The floor in a drone's nose carries two batteries, the power board and a small sensor. 120 a year, dry inside.

Datum: x from centre, y from the nose. Underside at z 178.
- Bulkhead faces at y 94 and 500, each with slots for two 24 mm tabs at x ±30, 4 mm deep.
- Skin's inner face at this height: x 74 at y 94, 118 at y 300, 124 at y 500.
- Batteries: 173 wide, 92 long, centred on y 198 and 291, 4 kg each, held by 20 mm straps round battery and floor.
- Two stops, 4 thick, centred on y 149.5 and 339.5, with 24 mm tabs at x ±43.25.
- Keels, 4 thick, support it from below at x ±12.
- Board, M3: (0, 363), (±97, 363), (±97, 414), (±20, 441).
- Sensor, M3: (0, 105), (0, 141).

At 3.8 g the batteries press down with 300 N.

The 300 N goes mostly into the keels, so the floor only has to span sideways from them and hold everything in place. Laser-cut plywood, 4 mm thick, does that, and one cut makes every slot and hole.

The edge follows the skin and stays 0.25 mm clear of it, so the floor is as wide as the shell allows. It grows from about 147 mm wide in front to 248 mm behind.

Strap slots, 26 x 5 mm, stand at x ±88.5, just outside the batteries, so the straps pull straight down. Under each battery I cut four slots of 52 x 22 mm to save weight. They start 17 mm from the centre line, which leaves whole wood over both keels for the glue.

A 170 x 56 mm opening under the board and two of 84 x 36 mm behind it save more. All the M3 holes are 3.4 mm.

The model, in FreeCAD:

```python
"""Battery floor. x and y as in the drone; the underside, at z 178 there, is drawn at z 0."""

import math

import FreeCAD as App
import Part
from FreeCAD import Vector

BOND = 0.15  # glue line
FIT = 0.1  # play at the floor's edge, on top of the glue line
SEAM = 0.5  # gap between a battery and its stop
HULL = [  # y, half width, top, bottom, fullness
    (0, 0, 224, 224, 2.0), (50, 78, 285, 171, 2.2), (220, 134, 360, 137, 2.3), (500, 153, 413, 127, 2.3),
    (850, 146, 423, 139, 2.3), (1250, 102, 405, 204, 2.3), (1600, 61, 396, 272, 2.2), (1900, 35, 388, 315, 2.0)]
HULL_WALL = 1.2
PLY = 4
TAB = 24
SLOT_PLAY = 0.2
FRAMES = [  # y; windows as width, height, z
    (90, [(130, 90, 240)]), (500, [(240, 76, 234), (146, 84, 348)]), (900, [(200, 94, 223), (140, 90, 350)]),
    (1290, [(90, 26, 260), (80, 16, 303), (110, 46, 364)]), (1520, [(60, 18, 301), (80, 42, 362)])]
DECKS = {"floor": (0, 178, 30), "wing": (1, 284, 60), "rear": (2, 284, 25)}  # the frame ahead, z, x of its tabs
PACK, PACK_Y = (173, 92, 118), (198, 291)  # two packs, one behind the other
STRAP_W = 20
POWER_BOARD_Y = 402  # behind the packs, within the front hatch's opening
POWER_SCREWS = [(0, -39), (-97, -39), (97, -39), (-97, 12), (97, 12), (-20, 39), (20, 39)]
TRAY_Y = 1100
BOXES = {  # bought electronics on two ears: width, length, height, places
    "regulator": (24, 40, 12, [(x, 1184) for x in (-54, -18, 18, 54)]), "radio": (32, 52, 14, [(57, TRAY_Y)]), "receiver": (20, 34, 9, [(-57, TRAY_Y)]),
    "airspeed": (22, 26, 12, [(0, 123)])}
EAR = (5, 2)  # hole beyond the case, thickness
CLEAR = {2.2: 2.5, 2.9: 3.2, 3: 3.4, 4: 4.5, 6: 6.6}


def spline(xs, ys):
    """The natural cubic spline through the points, as a function."""
    h = [b - a for a, b in zip(xs, xs[1:])]
    gain, bend = [0] * len(xs), [0] * len(xs)
    for i in range(1, len(h)):
        pivot = 2 * (h[i - 1] + h[i]) - h[i - 1] * gain[i - 1]
        gain[i] = h[i] / pivot
        bend[i] = (6 * ((ys[i + 1] - ys[i]) / h[i] - (ys[i] - ys[i - 1]) / h[i - 1]) - h[i - 1] * bend[i - 1]) / pivot
    for i in range(len(h) - 1, 0, -1):
        bend[i] -= gain[i] * bend[i + 1]

    def value(x):
        i = min(max(sum(start <= x for start in xs) - 1, 0), len(h) - 1)
        b = (x - xs[i]) / h[i]
        a = 1 - b
        return a * ys[i] + b * ys[i + 1] + ((a**3 - a) * bend[i] + (b**3 - b) * bend[i + 1]) * h[i] ** 2 / 6

    return value


def steps(a, b, count):
    return [a + (b - a) * k / count for k in range(count + 1)]


HULL_LINES = [spline([math.sqrt(r[0]) for r in HULL], [r[k] for r in HULL]) for k in range(1, 5)]


def hull_size(y):
    """Half width, height of the middle, half height and fullness at station y."""
    half, top, bottom, n = (line(math.sqrt(max(y, 0.01))) for line in HULL_LINES)
    return half, (top + bottom) / 2, (top - bottom) / 2, n


def hull_field(x, y, z):
    """1 on the skin, less inside."""
    half, mid, high, n = hull_size(y)
    return (abs(x / half) ** n + abs((z - mid) / high) ** n) ** (1 / n)


def hull_normal(p):
    return Vector(*(hull_field(*(p + e)) - hull_field(*(p - e)) for e in (Vector(0.01, 0, 0), Vector(0, 0.01, 0), Vector(0, 0, 0.01)))).normalize()


def hull_hit(inside, way):
    """Where a ray from a point in the fuselage leaves its skin."""
    inside, way, near, far = Vector(*inside), Vector(*way).normalize(), 0, 400
    for _ in range(30):
        mid = (near + far) / 2
        near, far = (mid, far) if hull_field(*(inside + way * mid)) < 1 else (near, mid)
    return inside + way * near


SIDES = (1, -1)  # port, starboard
LINER = HULL_WALL + BOND  # what is bonded into the fuselage lies this far under its outside


def box_screws(name):
    return [(x, y + end * (BOXES[name][1] / 2 + EAR[0])) for x, y in BOXES[name][3] for end in (-1, 1)]


def hull_half_width(y, z, depth):
    p = hull_hit((0, y, z), (1, 0, 0))
    return p.x - depth / hull_normal(p).x


def deck_ends(name):
    ahead = DECKS[name][0]
    return FRAMES[ahead][0] + PLY, FRAMES[ahead + 1][0]


STOP_Y = (PACK_Y[0] - PACK[1] / 2 - PLY - SEAM, PACK_Y[1] + PACK[1] / 2 + SEAM)


def deck_outline(name, half_widths):
    """A deck between its two frames, with two tabs at each end."""
    x, (y0, y1) = DECKS[name][2], deck_ends(name)
    edge = list(zip(half_widths, steps(y0, y1, len(half_widths) - 1)))

    def side_edge(side):
        curve = Part.BSplineCurve()
        curve.interpolate([Vector(side * w, y, 0) for w, y in edge])
        return curve.toShape()

    def end_edges(half, y, tip):
        port = [(half, y), (x + TAB / 2, y), (x + TAB / 2, tip), (x - TAB / 2, tip), (x - TAB / 2, y)]
        starboard = [(-px, py) for px, py in reversed(port)]
        return Part.makePolygon([Vector(px, py, 0) for px, py in port + starboard]).Edges

    rear = end_edges(half_widths[-1], y1, y1 + PLY)
    front = end_edges(half_widths[0], y0, y0 - PLY)
    return Part.Face(Part.Wire([side_edge(1)] + rear + [side_edge(-1)] + front[::-1]))


def slot(width, height, x, y, angle=0):
    """A round-ended slot through the floor, width over all."""
    r = height / 2
    a = width / 2 - r
    outline = Part.Wire([
        Part.LineSegment(Vector(-a, -r, 0), Vector(a, -r, 0)).toShape(),
        Part.Arc(Vector(a, -r, 0), Vector(a + r, 0, 0), Vector(a, r, 0)).toShape(),
        Part.LineSegment(Vector(a, r, 0), Vector(-a, r, 0)).toShape(),
        Part.Arc(Vector(-a, r, 0), Vector(-a - r, 0, 0), Vector(-a, -r, 0)).toShape()])
    solid = Part.Face(outline).extrude(Vector(0, 0, PLY))
    solid.Placement = App.Placement(Vector(x, y, 0), App.Rotation(Vector(0, 0, 1), angle))
    return solid


floor = deck_outline("floor", [hull_half_width(y, DECKS["floor"][1], LINER + FIT) for y in steps(*deck_ends("floor"), 12)])
floor = floor.extrude(Vector(0, 0, PLY))

cuts = []
for side in SIDES:
    for y in PACK_Y:
        for end in (-1, 1):
            cuts.append(slot(52, 22, side * PACK[0] / 4, y + end * PACK[1] / 4))
        cuts.append(slot(STRAP_W + 6, 5, side * (PACK[0] / 2 + 2), y, 90))
    for y in STOP_Y:
        width, length = TAB + SLOT_PLAY, PLY + SLOT_PLAY
        cuts.append(Part.makeBox(width, length, PLY, Vector(side * PACK[0] / 4 - width / 2, y + PLY / 2 - length / 2, 0)))
    cuts.append(slot(84, 36, side * 136 / 2, 468))
cuts.append(slot(170, 56, 0, POWER_BOARD_Y))
for x, y in [(x, POWER_BOARD_Y + y) for x, y in POWER_SCREWS] + box_screws("airspeed"):
    cuts.append(Part.makeCylinder(CLEAR[3] / 2, PLY, Vector(x, y, 0)))

result = floor.cut(cuts)
Part.show(result)
```
